x starts at the rear end of a motor's terminal box, y at its centreline. Between the box's base and its lift-off hood we need a seal to IP64 that survives being opened for wiring.

The base's rim measures 120.6 by 75.6 outside. Inside, the room is ±32.5 wide from x 15 to 107.5 and ±24.5 from x 5 to 116. Pads 7 mm across at x 7 and 115.5, y ±32.5 hold the hood 1.3 mm off the rim, with a screw through each; water can get down these screws.

At the rear a tongue, ±29.5 wide, runs out to x −12.5 under the hood's open neck. A sill stands up from it, from x −9.2 to −6.7 and ±23.3 wide. A rubber cable seal stands in front of the sill and must be sealed from below as well. 2,000 a year.

One unbroken loop has to seal two things: the hood on the rim, and the cable seal on the tongue. So the gasket is a frame that runs out along the tongue and passes in front of the sill. There a strip 3.2 wide lies under the cable seal, and two side strips, 5 wide, lie under the neck's walls.

I cut it from 2 mm closed-cell EPDM foam on a steel-rule die. The pads stop it at 1.3, a squeeze of 35 per cent, which soft foam can take again after the hood has been off.

The frame is about 5 mm wide along the sides and ends. It follows the room's stepped corners, so 4.3 mm of foam lies inboard of every screw hole, and water that comes down a screw stays outside. The holes are 7.4, which keeps the foam off the pads.

The model, in OpenSCAD:

```openscad
// Hood gasket.

$fn = 96;

BOX_LENGTH = 121;
BOX_WIDTH = 76;
BOX_CORNER_R = 1.5;
GASKET = 2;
PAD_D = 7;
PAD_PLAY = 0.4;
NECK_END = -12.5;
HOOD_SCREW_X = [7, 115.5];
HOOD_SCREW_Y = 32.5;
ROOM_WIDTH = 65;
ROOM_END_WIDTH = 49;
ROOM_SHOULDERS = [15, 107.5];
ROOM_END_WALL = 5;
ROOM_R = 2;
CABLE_SEAL_SEAT = 3.3;
TONGUE_WIDTH = 59;

function both_sides(xs, y) = [for (x = xs, side = [1, -1]) [x, side * y]];

HOOD_SCREWS = both_sides(HOOD_SCREW_X, HOOD_SCREW_Y);
SEAL_FACE = NECK_END + CABLE_SEAL_SEAT;

// Starts at x = 0 and is centred on y = 0.
module rounded_rectangle(length, width, r) {
    offset(r = r) offset(delta = -r)
        translate([0, -width / 2]) square([length, width]);
}

// The inside of base, gasket and hood, which steps in round the four corner screws.
module room_outline() {
    offset(r = -ROOM_R) offset(delta = ROOM_R)
        offset(r = ROOM_R) offset(delta = -ROOM_R) {
            translate([ROOM_SHOULDERS[0], -ROOM_WIDTH / 2])
                square([ROOM_SHOULDERS[1] - ROOM_SHOULDERS[0], ROOM_WIDTH]);
            translate([ROOM_END_WALL, -ROOM_END_WIDTH / 2])
                square([BOX_LENGTH - 2 * ROOM_END_WALL, ROOM_END_WIDTH]);
        }
}

module box_outline(inset = 0) {
    translate([inset, 0])
        rounded_rectangle(BOX_LENGTH - 2 * inset, BOX_WIDTH - 2 * inset, BOX_CORNER_R);
}

module tongue_outline() {
    translate([NECK_END, 0])
        rounded_rectangle(ROOM_END_WALL - 1 - NECK_END, TONGUE_WIDTH, BOX_CORNER_R);
}

// It runs out along the tongue and round the sill, where the cable seal stands on it.
module hood_gasket_outline() {
    difference() {
        union() {
            box_outline(0.2);
            tongue_outline();
        }
        room_outline();
        translate([SEAL_FACE - 0.1, 0])
            rounded_rectangle(ROOM_SHOULDERS[0] - SEAL_FACE + 2 * ROOM_R, ROOM_END_WIDTH, 1);
        for (p = HOOD_SCREWS)
            translate(p) circle(d = PAD_D + PAD_PLAY);
    }
}

linear_extrude(GASKET) hood_gasket_outline();
```
